A belt pulley's shaft ends inside its housing on one side, and that side needs closing. Take the housing's outer face as datum, centred on the shaft.

The bearing bore is 24.01 mm and runs out to the face. The bearing's outer ring, 24 mm outside and 16.4 mm inside, ends 1.8 mm below the face. The inner ring is 15.8 mm across and turns with the shaft, whose 12 mm end stops 1 mm below the face. Four M4 threads lie on a 47.14 mm square; the face has room for a part 60 mm square.

Your part must stop the outer ring from walking out, yet leave the shaft about 0.2 mm of end float on this side. Belt drift pushes endwise; allow 50 N. We build 900 a year.

The float sets the key dimension: a spigot 1.6 mm long stops 0.2 mm short of the outer ring. It is 23.8 mm in diameter, so it enters the 24.01 mm bore freely. A 20 mm recess leaves a ring that touches only the standing race and clears the 15.8 mm inner one. The recess is 2 mm deep, which keeps its floor 1.4 mm from the shaft's end.

Spigot and seating face must agree to a tenth or so, so the cap is milled from 6061-T6.

The plate is 57 mm square, enough to surround the four screws. At 8 mm thick it sinks the M4 heads 4.2 mm, flush with the outside, and keeps 3.8 mm under them. For 50 N that is ample. A 0.4 mm chamfer leads the spigot in.

CAD program (CadQuery, mm):

```python
"""Bearing cap."""

import cadquery as cq

CLEAR = {3: 3.4, 4: 4.5, 5: 5.5}
COUNTERBORE = {3: 6.0, 4: 8.0, 5: 9.5}
HEAD_SUNK = {3: 3.6, 4: 4.2, 5: 5.2}
DIE_R = 0.4
PLATE, PLATE_T, PLATE_R = 57.0, 8.0, 1.5
SPIGOT_D = 23.8
SPIGOT_BORE = 20.0
SPIGOT_DEPTH = 2.0
MOTOR_HOLES = 47.14
MOTOR_PILOT_T = 1.6


def plate_body():
    """The square plate with its four counterbored screw holes."""
    return (
        cq.Workplane("XY")
        .box(PLATE, PLATE, PLATE_T, centered=(True, True, False))
        .edges("|Z")
        .fillet(PLATE_R)
        .faces(">Z")
        .workplane(origin=(0, 0, 0))
        .rarray(MOTOR_HOLES, MOTOR_HOLES, 2, 2)
        .cboreHole(CLEAR[4], COUNTERBORE[4], HEAD_SUNK[4])
    )


spigot = (
    cq.Workplane("XY")
    .circle(SPIGOT_D / 2)
    .extrude(-MOTOR_PILOT_T)
    .faces("<Z")
    .edges()
    .chamfer(DIE_R)
)

result = (
    plate_body()
    .union(spigot)
    .faces("<Z")
    .workplane(origin=(0, 0, 0))
    .hole(SPIGOT_BORE, SPIGOT_DEPTH)
)
```
